- Series inductor of a 13.56 MHz matching network: 1.6 to 1.8 µH.
- Current 12.2 A rms, voltage 2.5 kV peak from end to end and to the case.
- Datum: the first of two insulating posts, 16 diameter; x right, y to the rear, in mm.
- The second post is at x −72, y +68. Both offer a level seat 26 above the earthed floor, on a copper strap, with an M4 thread.
- The posts are the only support.
- An earthed screen stands 14 beyond the second post, at x −86; the cover is 125 above the floor.
- A fan blows over the part; air up to 40 °C enters the case.
- Losses should stay below about 20 W.
- 300 a year.

The winding must carry itself between two posts, so I use solid copper wire, 5 mm thick, without a former. Eight turns of 25 mm mean radius at 9 mm pitch give about 1.7 µH by the usual formula for a single-layer coil.

The posts set the rest. Eight turns × 9 mm span the 72 mm across. Both ends leave the underside along tangents, in opposite directions, with their holes 34 mm from the coil's axis, which makes the 68 mm. No further bends or straps are needed.

Current runs only in the skin: 1.34 m of straight wire has about 0.08 ohm. The turns crowd each other's current, which for 5 mm wire at 9 mm pitch raises this about 1.75 times, to 0.14 ohm, so 12.2² × 0.14 = 21 W. That is just over the 20 W asked for, with no margin; thicker wire at this pitch gains nothing. So the winding drawn below must change: to six turns of 35 mm mean radius at 12 mm pitch, in 6 mm wire. That keeps the 72 mm, the places of the end holes and about 1.7 µH. Its 1.40 m has 0.071 ohm straight and, crowded about 1.7 times, 0.12 ohm, so it loses 18 W. Its top comes 100 mm above the floor, 25 mm below the cover. Silver plate keeps the surface good.

Neighbouring turns differ by about 310 V across 4 mm of air. The winding clears the floor by 24.5 mm.

The last 20 mm of each end is pressed to 2 mm thick and pierced 4.5 mm, so it seats flat under an M4 screw.

The part in build123d (millimetres):

```python
"""Coil. Copper wire wound about z, with both ends pressed flat and pierced for M4.

The origin is on the coil's axis, at the brief's x -72, y +34, 52 above the floor.
z here is the brief's x, y is the same, and x here points down.
"""

import math
from build123d import *

LOW = (Align.CENTER, Align.CENTER, Align.MIN)
HIGH = (Align.CENTER, Align.CENTER, Align.MAX)
M4_CLEAR = 4.5
COIL_WIRE, COIL_END_T, COIL_R, COIL_PITCH, COIL_TURNS, COIL_LEG, COIL_FLAT, COIL_EYE = 5, 2, 25, 9, 8, 41, 20, 7

height, wide = COIL_TURNS * COIL_PITCH, math.pi * COIL_WIRE ** 2 / 4 / COIL_END_T
with BuildPart() as coil:
    with BuildLine():
        Helix(COIL_PITCH, height, COIL_R, lefthand=True)
    with BuildSketch(Plane((COIL_R, 0, 0), (1, 0, 0), (0, 1, 0))):
        Circle(COIL_WIRE / 2)
    sweep(is_frenet=True)
    for z, way in ((0, 1), (height, -1)):
        end = Plane((COIL_R, 0, z), (1, 0, 0), (0, way, 0))
        with Locations(end):
            Cylinder(COIL_WIRE / 2, COIL_LEG - COIL_FLAT, align=LOW)
        with Locations(end.offset(COIL_LEG)):
            Box(COIL_END_T, wide, COIL_FLAT, align=HIGH)
        with Locations(end.offset(COIL_LEG - COIL_EYE).location * Rot(0, 90, 0)):
            Hole(M4_CLEAR / 2, COIL_WIRE)

result = coil.part
```
